Pump and fuses sit under the rear end of a sprayer's hull, and the dealer's fitters must get at them from above. Design the removable cover.

Datum: the middle of the seam with the front deck, x to the rear. The hull is 490 mm wide outside, and its rear wall folds down at x = 175. Ledges with a foam seal run round the opening. They have M4 threads at x = 6, 86 and 167, 237 mm to each side, and on the centre line at x = 6 and 167. The hull is welded, so these stray by up to 0.5 mm.

Two cable elbows and two tube elbows with M12 threads pass through at x = 30, y = ±213 and ±188. Rain falls on it, and it carries only a leaning hand. One per machine, 200 a year.

The ledges support all four edges, so a flat sheet without folds is enough: DC01, 1.5 mm, laser-cut and powder coated. It is light to lift off with its elbows still in place.

The outline runs from 0.5 mm behind the seam to the rear fold, and stays 0.5 mm inside the hull on each side, so paint and weld spread can't jam it. The corners have a 2 mm radius.

The twelve screw holes are 5.2 mm for M4. That gives 0.6 mm of play all round, just over the 0.5 mm by which the threads stray, and every screw still starts by hand. Along the sides the screws press the foam evenly, as no gap is longer than 81 mm. Along the front and rear edges the brief's threads alone would leave gaps of 237 mm. Under the same push from the foam the sheet would bow up about 70 times as far there ((237 / 81)⁴), so the foam would be squeezed less and rain could creep in. Four more screws, at x = 6 and 167, y = ±118.5, halve these gaps and cut the bow there to a sixteenth. The ledges' designer is asked for four M4 threads under them, with the foam pierced there.

Four holes of 12.3 mm take the elbows. At 25 mm apart, their M12 nuts clear each other.

The part in CadQuery (millimetres):

```python
"""Rear deck. The seam with the front deck, the brief's datum, lies at x = 380 here."""

import cadquery as cq

HULL_Y = 245
WALL = 2
SKIN = 1.5
INNER_Y = HULL_Y - WALL
DECK_SEAM = 380
DECK_REAR = 555
LEDGE_W = 12
SCREW_EDGE = 6
DECK_SCREW_Y, DECK_SCREW_X = INNER_Y - LEDGE_W / 2, (-392, -10, DECK_SEAM - SCREW_EDGE, DECK_SEAM + SCREW_EDGE, 466, 547)
END_LEDGES = DECK_SCREW_X[0], DECK_SCREW_X[-1]
COVER_HOLE = 5.2  # for M4 into the welded hull, which strays by 0.5
ELBOW_X = 410
CABLE_ELBOW_Y = 213
TUBE_ELBOW_Y = 188


def both(points):
    return [(x, side * y) for side in (-1, 1) for x, y in points]


DECK_SCREWS = both([(x, DECK_SCREW_Y) for x in DECK_SCREW_X]) + [(x, 0) for x in (*END_LEDGES, DECK_SEAM - SCREW_EDGE, DECK_SEAM + SCREW_EDGE)]
EDGE_SCREWS = both([(x, DECK_SCREW_Y / 2) for x in (DECK_SEAM + SCREW_EDGE, END_LEDGES[1])])  # halve the gaps along the front and rear edges

deck = (
    cq.Workplane("XY", origin=(DECK_SEAM + 0.5, 0, 0))
    .box(DECK_REAR - DECK_SEAM - 0.5, 2 * (HULL_Y - 0.5), SKIN, centered=(False, True, False))
    .edges("|Z")
    .fillet(2)
    .faces(">Z")
    .workplane(origin=(0, 0, 0))
    .pushPoints([p for p in DECK_SCREWS if p[0] > DECK_SEAM] + EDGE_SCREWS)
    .hole(COVER_HOLE)
    .pushPoints(both([(ELBOW_X, CABLE_ELBOW_Y), (ELBOW_X, TUBE_ELBOW_Y)]))
    .hole(12.3)
)

result = deck
```
